In a vacuum pump three smooth discs, one piece with the rotor, drag gas along fixed walls. This piece stands round the middle disc and under the top one. Heights in mm from its underside.

- Middle disc: 104 across, from 0.3 to 2.8. It lifts slightly when running.
- Top disc: underside at 8.5.
- Both turn anticlockwise seen from above, at 60,600 rpm, on a drum of 66 diameter.
- Gas must go inward under the top disc, then outward over the middle one and round its rim.
- The walls before and after this piece have channels 2.5 and 1.2 deep; the gas grows denser on the way.
- Housing bore: 118.05. Neighbours above and below clamp the piece at its edge, outside 114 diameter.
- Stacked height: 8.2 ± 0.02.
- It must go in after the rotor.
- High vacuum; 4,000 a year.

The discs cannot be taken off, so the wall is a ring cut into two equal halves that slide in from the sides. Running gaps of a few tenths need flat, accurate faces, so each half is milled from 6061-T6 plate.

From below, the 8.2 mm height divides into 3.2 of room for the disc, 1.5 of channel over it, a 1.5 web and 2 of channel on top. The depths step down between the neighbours' 2.5 and 1.2 as the gas thickens. The room leaves 0.4 mm over the disc, more than the 0.3 beneath, because the disc lifts.

The full ring has 14 curved vanes a face, 1.5 mm thick. Their hand is reversed between the two faces, so the same rotation drives gas inward above and outward below.

A 2 mm outer wall carries the clamping. It stands 5 mm outside the disc, where the gas turns the rim. The 69 mm bore clears the drum by 1.5.

The part in build123d (millimetres):

```python
"""Middle drag half."""

from build123d import *

UP = (Align.CENTER, Align.CENTER, Align.MIN)
RING_BORE_R = 57
NEST_R = 59
CHANNELS = ((0.8, 1), (1.2, 1.5), (2, 2.5))  # depth of the spirals under and over each disc
DISC_T = 2.5
DRAG_WEB = 1.5
DRAG_BORE_R = 34.5
DRAG_GAP, GAP_OVER = 0.3, 0.4  # at rest; a running disc lifts
DISC_ROOM_H = DRAG_GAP + DISC_T + GAP_OVER
VANES, VANE_T, VANE_R, VANE_OFFSET, VANE_START, VANE_SWEEP = 14, 1.5, 41, 17, 60, 55
OUTWARD, INWARD = 1, -1  # the hand of the spirals over and under a disc
TOP_CHANNELS = [under for under, _ in CHANNELS[1:]] + [0]
DRAG_H = [DISC_ROOM_H + over + DRAG_WEB + top for (_, over), top in zip(CHANNELS, TOP_CHANNELS)]


def turned(section):
    with BuildPart() as body:
        with BuildSketch(Plane.XZ):
            Polygon(*section, align=None)
        revolve(axis=Axis.Z)
    return body.part


def ring(inner, outer, low, high):
    return turned([(inner, low), (outer, low), (outer, high), (inner, high)])


def vane(hand, width=VANE_T):
    """One wall between spiral channels; the disc drags the gas anticlockwise along it."""
    with BuildSketch() as wall:
        with BuildLine(mode=Mode.PRIVATE):
            path = CenterArc((-VANE_OFFSET, 0), VANE_R, hand * VANE_START, hand * VANE_SWEEP)
        SlotArc(path, width)
    return wall.sketch


def spirals(hand, low, depth):
    """The channels that face one side of a drag disc."""
    wall = vane(hand)
    with BuildPart() as channels:
        with BuildSketch(Plane.XY.offset(low)):
            Circle(RING_BORE_R)
            with PolarLocations(0, VANES):
                add(wall, mode=Mode.SUBTRACT)
        extrude(amount=depth)
    return channels.part


def make_drag_stator(stage):
    """Half of the wall and roof round one disc. Gas runs inward on its top and outward beneath, at whatever angle it lies."""
    top = TOP_CHANNELS[stage]
    with BuildPart() as half:
        add(ring(DRAG_BORE_R, NEST_R, 0, DRAG_H[stage]))
        Cylinder(RING_BORE_R, DISC_ROOM_H, align=UP, mode=Mode.SUBTRACT)
        add(spirals(OUTWARD, DISC_ROOM_H, CHANNELS[stage][1]), mode=Mode.SUBTRACT)
        if top:
            add(spirals(INWARD, DRAG_H[stage] - top, top), mode=Mode.SUBTRACT)
        split(bisect_by=Plane.YZ)
    return half.part


lower_drag, middle_drag, upper_drag = map(make_drag_stator, range(len(DRAG_H)))

result = middle_drag
```
